This part closes the rear end of a fixed 20 mm axle, about which the leg of a child's exoskeleton swings sideways. The axle has an M10 thread 16 mm deep, and its end is level with a bearing's inner ring, 23.8 mm across, which must not slide off under 200 N. The part must also carry a disc magnet, 6 mm across and 3 mm thick, on the axis, for a sensor whose face is 5.5 mm behind the axle's end. A cover that turns with the leg leaves a space 28.5 mm wide and 5 mm deep. Yearly need: 60.

One turned piece can hold the bearing and the magnet. The head is 23.4 mm across, just under the inner ring's 23.8 mm, so it retains that ring and cannot drag on the outer one. At 4 mm thick it leaves 1 mm to the moving cover.

A pocket 6.1 mm wide and 3 mm deep sinks the magnet flush, which sets its face 1.5 mm from the sensor. Stainless 303 is practically non-magnetic, so it does not draw the field away as plain steel would.

The M10 stem reaches 13.5 mm into the 16 mm thread. A 7.7 mm relief, 3 mm long, lies under the head. It is below the thread's root, so the head can seat fully on the axle's end. The magnet sits where a key's socket would be, so two 2.6 mm holes on a 15 mm circle take a pin spanner.

The part in CadQuery (millimetres):

```python
"""Axle cap."""

import cadquery as cq

LEAD = 0.4  # lead-in chamfers
MAGNET_D, MAGNET_L = 6, 3
AXLE_CAP_T = 4

# (radius, z)
AXLE_CAP = [
    (0, -13.5),
    (10 / 2 - 1, -13.5),
    (10 / 2, -13.5 + 1),
    (10 / 2, -3),
    (7.7 / 2, -3),
    (7.7 / 2, 0),
    (23.4 / 2, 0),
    (23.4 / 2, AXLE_CAP_T - LEAD),
    (23.4 / 2 - LEAD, AXLE_CAP_T),
    ((MAGNET_D + 0.1) / 2, AXLE_CAP_T),
    ((MAGNET_D + 0.1) / 2, AXLE_CAP_T - MAGNET_L),
    (0, AXLE_CAP_T - MAGNET_L),
]

cap = cq.Workplane("XZ").polyline(AXLE_CAP).close().revolve(360, (0, 0), (0, 1))
pin_holes = (
    cq.Workplane("XY")
    .pushPoints([(15 / 2, 0), (-15 / 2, 0)])
    .circle(2.6 / 2)
    .extrude(AXLE_CAP_T)
)
cap = cap.cut(pin_holes)  # for a pin spanner

result = cap
```
